- The last piece of a 20 kg die-casting robot: grippers and spray heads bolt to it.
- Tool side: ISO 9409-1-100-6-M8, which means Ø125 h8, six M8 on 100 mm, an 8 H7 pin hole and a 63 H7 recess.
- Datum: the reducer's output face. The tool face lies 21 mm beyond it.
- Reducer output: Ø62 outside, eight M4 threads on a 46 mm circle. Its hollow input shaft, Ø26, turns inside and stands 1 mm proud.
- Round the output is the reducer's fixed housing, Ø74, ending 4 mm behind the datum. The heads of its twelve M3 screws, on an 84 mm circle, end 8 mm behind it.
- A lip seal for a Ø80 shaft lies from 5 mm behind to 5 mm beyond the datum, in a fixed ring that ends there too.
- 56 N m at peak; hot release spray; frequent tool changes.
- A gauge must be able to find the zero angle. It fits a 4 mm radial hole in the fixed ring, Ø122, and a like hole in this part, both 60° anticlockwise from the pin hole as seen from the tool.
- 200 a year.

Tool threads that are used often and a running seal both speak for steel. C45, turned from bar, serves for 200 a year without a casting, but turning and blacking alone do not finish it.

Turned C45 has about 200 HB, where the seal's lip needs 45 HRC at least and no turning marks. So the neck is induction-hardened to 55 HRC, 1 mm deep, before the inside is bored, and then plunge-ground to Ra 0.2 to 0.8 µm. Blacking keeps rust off only while it is oiled, and water-based spray washes the oil away, so the finish is 25 µm of chemical nickel, put on last. Under it, fitted diameters are cut with 0.05 mm to spare and the M8 threads with taps 0.1 mm oversize; the model shows the finished sizes.

The seal's track is masked from the nickel and greased. The fixed ring's designer is asked for a seal with a dust lip, type AS in the same size, which keeps the spray off that grease.

The tool disc is Ø125 and 14 mm thick, and its M8 threads are 12 mm, or 1.5 diameters, deep. Its back lies 2 mm clear of the fixed seal ring. Behind it a Ø80 neck forms the seal's running surface. The seal reaches back past the reducer's face, so the neck continues as a thin skirt to 7 mm behind it, bored to 75.5 mm to clear the Ø74 housing.

If the threads and the pin hole went right through the disc, a tool screw or pin that reaches in more than 16 mm would strike the fixed ring and its seal. So the threads stop 2 mm short of the disc's back, where only their tap drill comes out, and the pin hole is blind, reamed 10 mm deep. A longer screw or pin jams in the disc, but then the tool is not clamped: the robot's manual must limit the reach to 12 mm for screws and 10 mm for the pin.

A 3 mm deep register centres the flange on the Ø62 output. A shallow Ø30 relief, 1.5 mm deep, keeps it off the turning input shaft.

Eight M4 screws go in from the 63 mm recess, in counterbores with room for a sealing washer under each head. At 6 kN each they hold 8 × 6,000 × 0.15 × 0.023 = 166 N m by friction, three times the peak. A 4 mm radial hole in the rim takes the zero gauge.

The part in CadQuery (millimetres):

```python
"""Tool flange."""

import math
import cadquery as cq

TOOL_LENGTH = 200  # wrist centre to the tool face
LEAD = 0.5  # chamfer at seats and spigots
REAM_STOCK = 0.2
PITCHES = {8: 1.25}
TAP_DRILLS = {8: 6.8}
CLEAR = {4: 4.5}

J6_OUTPUT = (62, 19, 46, 8)  # diameter, height, circle, count
WAVE_PILOT = 3  # the output's rim centres what it carries
J6_SEAT = -160
J6_ZERO = (60, 4, 4)  # angle, diameter, depth
FLANGE_D, FLANGE_DISC, FLANGE_CIRCLE, FLANGE_RECESS = 125, 14, 100, (63, 6)
FLANGE_HIGH = TOOL_LENGTH + J6_SEAT - J6_OUTPUT[1]

pilot_r, rim_r, recess_r = J6_OUTPUT[0] / 2, FLANGE_D / 2, FLANGE_RECESS[0] / 2
disc_z = FLANGE_HIGH - FLANGE_DISC
recess_z = FLANGE_HIGH - FLANGE_RECESS[1]

# Finished sizes: the neck of 80 is induction-hardened and plunge-ground for the seal, and all but the seal's track is nickelled
TOOL_FLANGE = [  # radius, z
    (0, 1.5),
    (15, 1.5),
    (15, 0),
    (pilot_r, 0),
    (pilot_r, -WAVE_PILOT + LEAD),
    (pilot_r + LEAD, -WAVE_PILOT),
    (37.75, -WAVE_PILOT),
    (37.75, -7),
    (39, -7),
    (40, -6),
    (40, disc_z),
    (rim_r - LEAD, disc_z),
    (rim_r, disc_z + LEAD),
    (rim_r, FLANGE_HIGH - 1),
    (rim_r - 1, FLANGE_HIGH),
    (recess_r + LEAD, FLANGE_HIGH),
    (recess_r, FLANGE_HIGH - LEAD),
    (recess_r, recess_z),
    (0, recess_z),
]

flange = cq.Workplane("XZ").polyline(TOOL_FLANGE).close().revolve(360, (0, 0), (0, 1))

# Output screws
flange = (
    flange.copyWorkplane(cq.Workplane("XY", origin=(0, 0, recess_z)))
    .polarArray(J6_OUTPUT[2] / 2, 0, 360, J6_OUTPUT[3])
    .cboreHole(CLEAR[4], 8, 5)
)

# Threads and pin hole end inside the disc, so that no tool screw or pin reaches the fixed ring; only the tap drill comes out at the back
flange = (
    flange.copyWorkplane(cq.Workplane("XY", origin=(0, 0, FLANGE_HIGH)))
    .polarArray(FLANGE_CIRCLE / 2, 30, 360, 6)
    .hole(8, 12)
    .polarArray(FLANGE_CIRCLE / 2, 30, 360, 6)
    .hole(TAP_DRILLS[8], 12 + 3 * PITCHES[8])
    .pushPoints([(FLANGE_CIRCLE / 2, 0)])
    .hole(8, 10)
    .pushPoints([(FLANGE_CIRCLE / 2, 0)])
    .hole(8 - REAM_STOCK, 11)
)

# Zero hole
angle, zero_d, zero_depth = J6_ZERO
way = cq.Vector(math.cos(math.radians(angle)), math.sin(math.radians(angle)), 0)
zero_plane = cq.Plane(
    origin=way * rim_r + cq.Vector(0, 0, FLANGE_HIGH - FLANGE_DISC / 2),
    xDir=(0, 0, 1),
    normal=way,
)
zero_hole = (
    cq.Workplane(zero_plane)
    .workplane(offset=-zero_depth)
    .circle(zero_d / 2)
    .extrude(zero_depth + 1)
)

result = flange.cut(zero_hole)
```
